- Closes the encoder chamber at the rear of a motor against coolant spray (IP65) and carries the feedback socket.
- Datum: the motor's rear face and the shaft axis.
- Seat: a 152 mm bore, 8 mm deep, for a rubber ring of 2 mm cord. Four M5 threads on a 172 mm circle at 45 degrees.
- Inside, an encoder of 58 mm diameter stands 29 mm out of the face. Wires run round it at up to 63 mm from the axis, close to the face.
- Socket: faces the rear, its axis 50 mm from the shaft at 57 degrees. It has a 26 mm square flange with four M2.5 screws on a 19.8 mm square, and a 14.4 mm tail, 8 mm deep. A ring seal, 2 mm thick and 21.7 across, is squeezed to 1.55 under it. Its screws must not open a leak.
- 100 °C inside.
- 2,000 a year.

Lugs, a turret and thin walls in one piece, 2,000 times a year, suit a die casting in A380. The spigot is turned and the turret faced, because both seal.

The encoder sets the depth, and only near the axis. The cover is therefore a low step, 156 across and 11 high, with an 86 dome rising to 41. The dome's walls are 3, which leaves 9 mm beyond the encoder. Most outer walls have 1.5 to 2 degrees of draft.

The spigot is 7 long with 0.08 of play. Its groove leaves 1.55 for the 2 mm cord, which squeezes it by a fifth. Four lugs, 13 high, take the M5 screws outside the seal.

The socket lies partly beyond the dome, so a turret grows out of it, with its face at 42. A recess, 23 across and 1.55 deep, sets the seal's squeeze while the flange closes on metal. Inside, bosses thicken the roof to 8.5 round the M2.5 threads, so these holes stay blind.

The model, in build123d:

```python
"""Encoder cover."""

from math import cos, radians, sin, tan
from build123d import *

THREAD = {2.5: (0.45, 2.05), 3: (0.5, 2.5), 4: (0.7, 3.3), 5: (0.8, 4.2), 8: (1.25, 6.8), 12: (1.75, 10.2)}
CLEAR = {3: 3.4, 4: 4.5, 5: 5.5, 8: 9}
DRILL_POINT = 140
LEAD_IN = 0.5
SPIGOT_PLAY = 0.08
CAST_DRAFT, DIE_DRAFT = 2, 1.5
GROOVE_W = 2.65
GROOVE_DEPTH = 1.55
GASKET_SQUEEZED = 1.55
COVER_SEAT_D = 152
COVER_D, COVER_BORE, COVER_STEP, COVER_WALL, COVER_SPIGOT_L, COVER_GROOVE = 156, 145, 11, 3, 7, 2.2
DOME_D, DOME_H = 86, 41
COVER_PCD, LUG_R, LUG_H, LUG_NECK = 172, 5.5, 13, 5
TURRET_D, TURRET_TOP, TURRET_BOSS_D, TURRET_BOSS_L, TURRET_THREAD_DEPTH = 35, 42, 6, 8.5, 5.7
FEEDBACK_R, FEEDBACK_ANGLE = 50, 57  # the socket's axis: distance from the shaft's axis, and angle from X
FEEDBACK_HOLE, FEEDBACK_SCREWS, FEEDBACK_REBATE = 15, 19.8, 23  # M23 flange socket
UP = (Align.CENTER, Align.CENTER, Align.MIN)
DOWN = (Align.CENTER, Align.CENTER, Align.MAX)


def lean(height, angle=CAST_DRAFT):
    return height * tan(radians(angle))


def polar(radius, angle):
    return radius * cos(radians(angle)), radius * sin(radians(angle))


def circle_of(pcd, count, start=0):
    return [polar(pcd / 2, start + 360 * k / count) for k in range(count)]


def square_of(pitch):
    return [(a * pitch / 2, b * pitch / 2) for a, b in ((1, 1), (-1, 1), (-1, -1), (1, -1))]


def outline(corners, plane=Plane.XY):
    """A closed sketch through corners (x, y) or (x, y, corner radius)."""
    if sum(a[0] * b[1] - a[1] * b[0] for a, b in zip(corners, [*corners[1:], corners[0]])) < 0:
        corners = corners[::-1]
    with BuildSketch(plane) as sketch:
        Polygon(*[c[:2] for c in corners], align=None)
        for radius in sorted({c[2] for c in corners if len(c) > 2}):
            spots = [Vector(c[:2]) for c in corners if len(c) > 2 and c[2] == radius]
            fillet([v for v in sketch.vertices() if any((Vector(v) - s).length < 1e-4 for s in spots)], radius)
    return sketch.sketch


def half_section(corners):
    """Half of a round piece's section: corners (radius, z)."""
    return outline(corners, Plane.XZ)


def drill_depth(size, thread_depth):
    return thread_depth + 3 * THREAD[size][0]


def point_length(d):
    return d / 2 / tan(radians(DRILL_POINT / 2))


def blind_hole(d, depth):
    with BuildPart() as hole:
        revolve(half_section([(0, 0), (d / 2, 0), (d / 2, -depth), (0, -depth - point_length(d))]), Axis.Z)
    return hole.part


def tapped_hole(size, depth):
    with BuildPart() as hole:
        add(blind_hole(THREAD[size][1], drill_depth(size, depth)))
        Cylinder(size / 2, depth, align=DOWN)
    return hole.part


def spigot(d, root, tip, groove):
    """Corners of a spigot from its root to its tip, with an O-ring groove that begins at a distance from the root."""
    r, way = (d - SPIGOT_PLAY) / 2, 1 if tip > root else -1
    a, b = root + way * groove, root + way * (groove + GROOVE_W)
    return [(r, root), (r, a), (d / 2 - GROOVE_DEPTH, a), (d / 2 - GROOVE_DEPTH, b), (r, b), (r, tip - way * LEAD_IN), (r - LEAD_IN, tip)]


def cover_outside():
    """Cast corners of the cover's outside, from the rim to the axis."""
    dome = DOME_D / 2
    return [(COVER_D / 2, 0), (COVER_D / 2 - lean(COVER_STEP), COVER_STEP, 3), (dome, COVER_STEP, 1), (dome - lean(DOME_H - COVER_STEP), DOME_H, 6), (0, DOME_H)]


def cover_lugs():
    with BuildSketch() as lugs:
        with PolarLocations(0, 4, 45):
            add(outline([(COVER_BORE / 2 + 1, -LUG_NECK / 2, 1.5), (COVER_PCD / 2, -LUG_NECK / 2), (COVER_PCD / 2, LUG_NECK / 2), (COVER_BORE / 2 + 1, LUG_NECK / 2, 1.5)]))
        with Locations(circle_of(COVER_PCD, 4, 45)):
            Circle(LUG_R)
    return lugs.sketch


def on_turret(z):
    """A place on the feedback socket's axis, with x pointing away from the shaft."""
    return Location((*polar(FEEDBACK_R, FEEDBACK_ANGLE), z), (0, 0, FEEDBACK_ANGLE))


def turret_outline(z, d):
    with BuildSketch(Plane(on_turret(z))) as sketch:
        SlotCenterPoint((-FEEDBACK_R / 2, 0), (0, 0), d)
    return sketch.sketch


def cover_fittings(stock=0):
    """Four screw lugs, and the turret that carries the feedback socket."""
    with BuildPart() as fittings:
        extrude(cover_lugs(), LUG_H, taper=DIE_DRAFT)
        extrude(turret_outline(DOME_H, TURRET_D + 1), COVER_STEP - 1 - DOME_H, taper=-DIE_DRAFT)
        with Locations(on_turret(DOME_H)):
            Cone(TURRET_D / 2 + lean(TURRET_TOP - DOME_H, 10), TURRET_D / 2 - lean(stock, 10), TURRET_TOP + stock - DOME_H, align=UP)
    return fittings.part.solids()


def cover_room():
    step, dome, top = COVER_STEP - COVER_WALL, DOME_D / 2 - COVER_WALL, DOME_H - COVER_WALL
    with BuildPart() as room:
        extrude(turret_outline(top - 0.5, TURRET_D + 1 - 2 * COVER_WALL), 0.5 - top, taper=-CAST_DRAFT)
        fillet(room.edges().group_by(Axis.Z)[-1], 1)
        with BuildSketch(Plane(on_turret(TURRET_TOP - TURRET_BOSS_L))):  # bosses that keep the socket's screw holes blind
            for x, y in square_of(FEEDBACK_SCREWS):
                SlotCenterPoint((x, 1.5 * y), (x, y), TURRET_BOSS_D)
        extrude(amount=TURRET_BOSS_L, taper=-5, mode=Mode.SUBTRACT)
        revolve(half_section([(0, -COVER_SPIGOT_L), (COVER_BORE / 2, -COVER_SPIGOT_L), (COVER_BORE / 2 - lean(step + COVER_SPIGOT_L, 3), step, 1), (dome, step, 4), (dome - lean(top - step), top, 3), (0, top)]), Axis.Z)
    return room.part


with BuildPart() as cover:
    revolve(half_section([(0, -COVER_SPIGOT_L), *spigot(COVER_SEAT_D, 0, -COVER_SPIGOT_L, COVER_GROOVE)[::-1], *cover_outside()]), Axis.Z)
    add(cover_fittings())
    add(cover_room(), mode=Mode.SUBTRACT)
    with Locations(circle_of(COVER_PCD, 4, 45)):
        Hole(CLEAR[5] / 2)
    with Locations(on_turret(TURRET_TOP)):
        Cylinder(FEEDBACK_HOLE / 2, TURRET_BOSS_L, align=DOWN, mode=Mode.SUBTRACT)
        Cylinder(FEEDBACK_REBATE / 2, GASKET_SQUEEZED, align=DOWN, mode=Mode.SUBTRACT)
        with Locations(square_of(FEEDBACK_SCREWS)):
            add(tapped_hole(2.5, TURRET_THREAD_DEPTH), mode=Mode.SUBTRACT)

result = cover.part
```
